This is a driven gear on the layshaft of a six-speed gearbox that turns a grinder's work table. A sliding pinion is pushed endwise into it when the operator picks the speed.

The pinion has 30 teeth of module 3, 20 degrees, straight, 20 mm wide. It runs at 1,160 rpm, 108 mm from the layshaft. Its 2.2 kW motor gives 18.1 N m, and about twice that while starting.

The layshaft is 30.02 mm in diameter, with an 8 x 7 x 18 round-ended key sunk 4 mm. Spacers 38 mm across stand on both sides, 20 mm apart.

When another speed is selected, a neighbouring pinion 78 mm across slides over this gear. It leaves a radius of 69 mm from the layshaft's axis. The gears run in oil, two shifts a day. Make 40 a year.

Centres of 108 mm and a 30-tooth pinion settle the teeth: 2 x 108 / 3 - 30 = 42. The gear is then 132 mm across, and the neighbouring pinion slides over it with 3 mm to spare.

A gear change can drive the pinion's tooth ends against these. That calls for a hard skin on a tough core, so the gear is of 16MnCr5, hobbed and case-hardened. The bore is ground afterwards, because hardening distorts it. A 1 mm chamfer at the tips helps the pinion in.

The bore is 30 mm, a light press fit, and the key takes the torque. At starting that is 2 x 18.1 x 42/30 = 51 N m, or 3.4 kN at the shaft's surface. The key stands 3 mm into the gear over 10 mm of straight length: 3,400 / 30 = 113 N/mm².

The body stays a plain disc, 20 mm wide like the pinion, and needs no hub because the spacers hold it endwise.

The part in CadQuery (millimetres):

```python
"""Fast wheel."""

from math import acos, atan2, cos, degrees, hypot, pi, radians, sin, tan
import cadquery as cq

GEAR_MODULE = 3
GEAR_FACE = 20
BACKLASH = 0.08
FAST = (30, 42, 196)
KEYS = {30: (8, 7, 4)}  # DIN 6885


def polar(r, angle):
    return r * cos(radians(angle)), r * sin(radians(angle))


def gear_outline(module, teeth, phase=0, backlash=BACKLASH, addendum=1):
    """Involute teeth of 20 degrees with the root fillets that a hob leaves, one of them centred at the angle phase; backlash in modules."""
    pitch, slope, step, nose = module * teeth / 2, tan(radians(20)), 360 / teeth, 0.2 * module
    base, root, tip = pitch * cos(radians(20)), pitch - 1.25 * module, pitch + addendum * module
    corner = module * (pi / 2 + backlash) / 2 - (pitch - root) * slope - nose * tan(radians(35))

    def flank(r):
        roll = acos(min(base / r, 1))
        return r, degrees((pi / 2 - backlash) / teeth + slope - radians(20) - tan(roll) + roll)

    def fillet_at(lean):
        rolled, (down, aside) = (pitch - root - nose) * tan(radians(lean)), polar(nose, lean)
        return hypot(root + nose - down, rolled + aside), step / 2 - degrees(atan2(rolled + aside, root + nose - down) + (corner - rolled) / pitch)

    foot = fillet_at(70)[0]
    side = [fillet_at(0), fillet_at(48), flank(foot), flank((foot + tip) / 2), flank(tip)]
    # Ends and midpoints of the arcs in turn: up one side, over the tip, down the other side, along the root
    tooth = [*((r, -a) for r, a in side), (tip, 0), *reversed(side), (root, step / 2)]
    points = [polar(r, phase + step * k + a) for k in range(teeth) for r, a in tooth]

    sketch = cq.Workplane("XY").moveTo(*points[0])
    for middle, end in zip(points[1::2], points[2::2] + points[:1]):
        sketch = sketch.threePointArc(middle, end)
    return sketch.close()


teeth = FAST[1]
bore = 30
edge = 1

# Turned blank
blank = (
    cq.Workplane("XY")
    .circle(GEAR_MODULE * (teeth + 2) / 2)
    .circle(bore / 2)
    .extrude(GEAR_FACE)
    .edges("%CIRCLE")
    .chamfer(edge)
)

# The teeth run past the blank, which sets their tips
toothed = gear_outline(GEAR_MODULE, teeth, 180 / teeth - 90, addendum=1.1).extrude(GEAR_FACE)

# Keyway
width, height, depth = KEYS[bore]
keyway = cq.Workplane("XY").box(
    bore / 2 - depth + height + 0.3, width, GEAR_FACE, centered=(False, True, False)
)

result = blank.intersect(toothed).cut(keyway)
```
